The belly plate of a classroom quadcopter hangs from four M3 standoffs at x = ±24, y = ±41.7 (origin at the centre, y forward). It must be see-through.

Below it hang a computer (M2.5 at x = ±24.5, y = ±29), whose memory card at x = 0, y = 20.5 to 34.5 is changed by hand from above, and a sensor plate (M3 at x = ±16, y = 43 and 56). We also need M3 points for a 200 g payload clear of the computer, 56 mm wide. It pulls 12 N in a hard landing.

Four legs, 3 mm thick, stand on the plate on the diagonals, each with an M3 screw at radius 51.5, and pass down beyond radius 57. One may press with 30 N near radius 47. A light hoop of 63.5 mm inside radius surrounds the plate and needs backing; a cable tie wraps it at -85 degrees. A flat lead, 4 mm wide with a plug on it, is tied down to the plate at y = -35 and leaves under the hoop at x = 16.5, rearward. Other cables pass at the right, and a payload's may pass at the left. 1,500 a year.

So many holes at 1,500 a year suit routing, and the plate must be clear, so it is 2 mm polycarbonate. Screw holes are 3.4 and 2.9 mm, a little wide because this plastic moves with heat.

A disc 126.6 mm across backs the hoop with 0.2 mm to spare. Four slots, 3.3 mm wide and open at the rim, let the legs slide in from outside. The flat lead also gets an open notch, since its plug wouldn't pass a hole of the same width. A short notch takes the hoop's tie.

The window at the front, 20 x 24 mm, admits a finger to the memory card. Two long slots cool the computer, and two side windows pass cables.

The payload's holes are on 92 x 40 mm, outside the computer. Each screw's 3 N acts 31 mm from a standoff, which bends a 25 mm strip of plate at only about 6 MPa. The leg's push is worse, but a standoff is 13 mm away: 30 x 13 / (25 x 2² / 6) = 23 MPa on a 25 mm strip, well under yield.

The model, in build123d:

```python
"""Lower deck."""

import math
from build123d import *

ARM_ANGLES = (45, 135, 225, 315)  # front right, front left, rear left, rear right
HANDS = (1, -1, 1, -1)  # the side of its diagonal on which each standoff lies: 1 is anticlockwise, seen from above
CLEAR_T = 2
M3_CUT = 3.4
M25_CUT = 2.9
EAR_U = 46.5
EAR_V = 12.5
LEG_T = 3
SLOT_W = LEG_T + 0.3
LEG_SCREW_U = 51.5
LEG_KNEE = 57.2
WINDOW_X, WINDOW_W, WINDOW_L = 40, 12, 26
CARD_WINDOW_Y, CARD_WINDOW_W, CARD_WINDOW_L = 39, 20, 24
PAYLOAD_X, PAYLOAD_Y = 46, 20  # M3 on 92 x 40, beside the computer
FEED_X = 16.5
FEED_W = 4
FEED_TIE_Y = -35
FEED_TIE_PITCH = 6.2
FEED_NOTCH_Y = -53
HOOP_R = 63.5
HOOP_PLAY = 0.2
LOWER_D = 2 * (HOOP_R - HOOP_PLAY)  # the deck's rim backs the hoop
STRIP_GAP = 4
STRIP_START = -83
SEAM_ANGLE = STRIP_START - STRIP_GAP / 2  # the hoop's tie lies here, midway between the ends of the hoop's light strip
SENSOR_POST_X, SENSOR_POST_YS = 16, (43, 56)
TIE_W = 2.5
PI_HOLES_X = 49
PI_HOLES_Y = 58
CORNERS = ((1, 1), (-1, 1), (-1, -1), (1, -1))


def polar(r, angle):
    return r * math.cos(math.radians(angle)), r * math.sin(math.radians(angle))


def turned(point, angle):
    c, s = polar(1, angle)
    return (point[0] * c - point[1] * s, point[0] * s + point[1] * c, *point[2:])


def four(x, y):
    return [(i * x, j * y) for i, j in CORNERS]


def on_arms(*points):
    return [turned(p, angle) for angle in ARM_ANGLES for p in points]


def kinks(sketch):
    """The vertices at which an outline changes its direction abruptly."""
    ends = [(e @ t, e % t) for e in sketch.edges() for t in (0, 1)]
    ways = lambda v: [way for at, way in ends if (at - Vector(v)).length < 1e-4]
    return [v for v in sketch.vertices() if abs(ways(v)[0].dot(ways(v)[1])) < 0.9999]


END_EARS = [turned((EAR_U, hand * EAR_V), angle) for angle, hand in zip(ARM_ANGLES, HANDS)]
PI_POSTS = four(PI_HOLES_X / 2, PI_HOLES_Y / 2)
SENSOR_POSTS = [(i * SENSOR_POST_X, y) for i in (-1, 1) for y in SENSOR_POST_YS]

with BuildPart() as deck:
    with BuildSketch() as plan:
        Circle(LOWER_D / 2)
        with PolarLocations(LOWER_D / 2, 4, 45):
            RectangleRounded(LOWER_D - 2 * (LEG_KNEE - 1.2), SLOT_W, 1.1, mode=Mode.SUBTRACT)  # for the legs
        with PolarLocations(LOWER_D / 2, 1, SEAM_ANGLE):
            RectangleRounded(5, TIE_W + 1.5, 1.1, mode=Mode.SUBTRACT)  # for the hoop's tie
        with Locations((FEED_X, FEED_NOTCH_Y)):  # open, so that the flat lead is laid in with its plug on; the hoop closes it
            RectangleRounded(FEED_W + 1, 20, 1.1, align=(Align.CENTER, Align.MAX), mode=Mode.SUBTRACT)
        fillet(kinks(plan.sketch_local), 1)
        with GridLocations(2 * WINDOW_X, 0, 2, 1):
            RectangleRounded(WINDOW_W, WINDOW_L, 4, mode=Mode.SUBTRACT)  # cable ways
        with GridLocations(20, 0, 2, 1):
            SlotOverall(40, 13, rotation=90, mode=Mode.SUBTRACT)  # air for the computer
        with Locations((0, CARD_WINDOW_Y)):
            RectangleRounded(CARD_WINDOW_W, CARD_WINDOW_L, 5, mode=Mode.SUBTRACT)  # a finger reaches the memory card from above
    extrude(amount=CLEAR_T)
    with Locations(*END_EARS, *SENSOR_POSTS, *on_arms((LEG_SCREW_U, 0)), *four(PAYLOAD_X, PAYLOAD_Y)):
        Hole(M3_CUT / 2)
    with Locations((FEED_X, FEED_TIE_Y)):
        with GridLocations(FEED_TIE_PITCH, 0, 2, 1):
            Hole(M3_CUT / 2)  # for the flat lead's tie
    with Locations(*PI_POSTS):
        Hole(M25_CUT / 2)

result = deck.part
```
